People near our robot must see when it is live. Six lamps sit inside the tool head; your part brings their light to the outside.

Heights are from the tool flange's inner face. Between flange and tool body an outer groove runs all round, 5 mm high, from 40 mm radius to the outside at 42.5 mm. A foam seal, 0.7 mm thick when squeezed, lies on its floor and another under its roof.

The wall inside the groove, from 32 to 40 mm radius, has six slots at 0°, 60° and so on, each 4 mm wide and open from 0 to 4.4 mm. Further in, the flange rises by 1 mm. The lamps shine straight down, 27.9 mm from the axis, from a board whose underside is at 6 mm.

The part must pass IP54 splashes at the seals, survive knocks, and drop in from one side. 600 a year.

The light starts downward and must leave sideways. Six light pipes, moulded in one with the outer ring, do this without extra pieces. Each ends under its lamp in a 45° face. Clear polycarbonate reflects totally beyond about 39°, so that face is a mirror without any coating.

The ring is 3.6 mm high, which is the 5 mm groove less two seals of 0.7. It reaches from 40.3 to 42.5 mm radius: 0.3 mm of play inside, and flush outside. The outside has a little draft, so the mould opens along the axis.

The pipes are 3 mm wide in the 4 mm slots. They lie from 1.2 to 3.6 mm, just over the flange's 1 mm step, and leave 2.4 mm under the board for the lamps. Polycarbonate also takes the knocks. Injection moulding gives ring, pipes and polished mirrors in one shot.

The part in CadQuery (millimetres):

```python
"""Light ring. The origin lies on the tool's axis, 46 mm above the tool flange's inner face, which is at z = TOOL_END."""

import cadquery as cq

SEAM_R = 42.5  # outside of the link
TOOL_END = -46
LIGHT_WIDTH = 5
LIGHT_SEAT = 40
TOOL_SCREWS = 6
LAMP_CIRCLE = 27.9
LIGHT_PIPE = 3
LIGHT_PLAY = 0.3
FOAM_GAP = 0.7


def turned(points):
    """A solid turned about Z from (radius, z) corners."""
    return cq.Workplane("XZ").polyline(points).close().revolve(360, (0, 0, 0), (0, 1, 0))


LIGHT_BORE, LIGHT_FOOT, LIGHT_TOP = LIGHT_SEAT + LIGHT_PLAY, TOOL_END + FOAM_GAP, TOOL_END + LIGHT_WIDTH - FOAM_GAP
PIPE_LOW, PIPE_HIGH = TOOL_END + 1.2, TOOL_END + 3.6
PIPE_START = LAMP_CIRCLE - 0.4


def light_pipes():
    """The cone gives each light pipe a 45 degree mirror under its lamp"""
    half = (PIPE_HIGH - PIPE_LOW) / 2
    cone = turned([(0, PIPE_LOW), (LAMP_CIRCLE + half, PIPE_LOW), (LAMP_CIRCLE - half, PIPE_HIGH), (0, PIPE_HIGH)])
    return (
        cq.Workplane("XY", origin=(0, 0, PIPE_LOW))
        .polarArray(PIPE_START, 0, 360, TOOL_SCREWS)
        .box(LIGHT_BORE + 1 - PIPE_START, LIGHT_PIPE, PIPE_HIGH - PIPE_LOW, centered=(False, True, False))
        .cut(cone)
    )


ring = turned([(LIGHT_BORE, LIGHT_FOOT), (SEAM_R - 0.3, LIGHT_FOOT), (SEAM_R, LIGHT_TOP),
               (LIGHT_BORE + 0.1, LIGHT_TOP), (LIGHT_BORE, PIPE_LOW)])

result = ring.union(light_pipes())
```
